Two pumps and two circuit boards have to hang on the frame's rear beam, behind the drone's tank. One carrier should hold them all and also close the back of both board enclosures.

Positions are x from the centreline and z above the ground:
- Beam: flat front face from z = 409 to 459, with M4 through holes at x = ±71, z = 419 and 449.
- Pumps, 0.28 kg each: M4 screws at x = ±8 and ±77, z = 364.
- Power board: M3 supports at x = ±37, z = 399 and 473. Its seal covers 164 x 102 mm, centred at z = 436.
- Spray board: M3 supports at x = ±19, z = 271 and 329. Its seal covers 144 x 82 mm, centred at z = 300.
- The battery socket's terminal block, 48 mm wide from z = 463 to 478, reaches through to the power board. A collar on that board's seal grips the block and reaches 4 mm out all round, to close the gap between block and carrier.

Landings triple the weights. Spray drifts in from all sides. 1,000 a year.

Everything mounts on one plane, so this is a flat sheet cut by laser: 3 mm 5052, anodised, with no bends.

The seals set the outline. The plate is 168 mm wide behind the pumps and the power board, and 146 mm at the foot behind the spray board. It runs from z = 258 to 488, so every seal lands on metal with 1 to 2 mm to spare.

The threads come from pressed-in hardware, so boards and pumps are fitted from the front, with no nuts to hold behind the plate. Eight 4.2 mm holes take M3 standoffs for the boards, and four 5.4 mm holes take M4 nuts for the pumps. Four plain 4.5 mm holes bolt the plate to the beam.

A 49 x 16 mm window clears the terminal block by 0.5 mm all round. The pumps' 16 N in a hard landing hardly loads the sheet.

The part in OpenSCAD (millimetres):

```openscad
// Pump plate. Hangs on the rear member and carries both pumps and two boards; the socket's terminals reach through its window. Its y is the aircraft's height.

$fn = 96;
eps = 0.01;

ARM_Z = 434;  // height of the arms' axes and of the frame's middle
SIDES = [1, -1];
MEMBER_H = 50;
FRAME_TOP = ARM_Z + MEMBER_H / 2;
FORK_BOLT_Z = 15;
BEAK_Z = 478;
PLATE_T = 3;
PLATE_HALF = 84;
PLATE_BOTTOM = 258;
PLATE_TOP = 488;
PLATE_BOLT_X = 71;
PLATE_FOOT = 73;  // its half width below the pumps,
PLATE_KNEE = 335; // and where that ends
PLATE_RADIUS = 6;
POWER_Z = 436;
POWER_HOLES = [74, 74];
SPRAY_Z = 300;
SPRAY_HOLES = [38, 58];
TERMINAL_HALF = 24;
TERMINAL_FOOT = FRAME_TOP + 4;
PUMP_Z = 364;
PUMP_BOLTS = [8, 77];
CLEAR_M4 = 4.5;
// self-clinching nuts: hole
CLINCH_M3 = 4.2;
CLINCH_M4 = 5.4;

function grid(width, height) =
    [for (sx = SIDES, sy = SIDES) [sx * width / 2, sy * height / 2]];

PUMP_FEET = [for (s = SIDES, x = PUMP_BOLTS) [s * x, PUMP_Z]];

function both_sides(half) =
    concat(half, [for (i = [len(half) - 1 : -1 : 0]) [-half[i][0], half[i][1]]]);

STANDOFFS = concat(
    [for (p = grid(POWER_HOLES[0], POWER_HOLES[1])) p + [0, POWER_Z]],
    [for (p = grid(SPRAY_HOLES[0], SPRAY_HOLES[1])) p + [0, SPRAY_Z]]
);

PLATE_BOLTS = [for (p = grid(2 * PLATE_BOLT_X, 2 * FORK_BOLT_Z)) p + [0, ARM_Z]];

// Rounds the outer corners, then the inner ones.
module rounded(r) {
    offset(r = -r) offset(delta = r)
        offset(r = r) offset(delta = -r)
            children();
}

// The outline of the battery socket's terminal block, with heights counted from z.
module terminal_block(z, play) {
    translate([-TERMINAL_HALF - play, TERMINAL_FOOT - play - z])
        square([2 * (TERMINAL_HALF + play), BEAK_Z - TERMINAL_FOOT + 2 * play]);
}

module holes(places, d) {
    for (p = places)
        translate([p[0], p[1], -eps])
            cylinder(d = d, h = PLATE_T + 2 * eps);
}

module plate() {
    difference() {
        linear_extrude(PLATE_T)
            rounded(PLATE_RADIUS)
                polygon(both_sides([
                    [PLATE_FOOT, PLATE_BOTTOM],
                    [PLATE_FOOT, PLATE_KNEE],
                    [PLATE_HALF, PUMP_Z - 16],
                    [PLATE_HALF, PLATE_TOP]
                ]));

        translate([0, 0, -eps])
            linear_extrude(PLATE_T + 2 * eps)
                terminal_block(0, 0.5);

        holes(STANDOFFS, CLINCH_M3);
        holes(PUMP_FEET, CLINCH_M4);
        holes(PLATE_BOLTS, CLEAR_M4);
    }
}

plate();
```
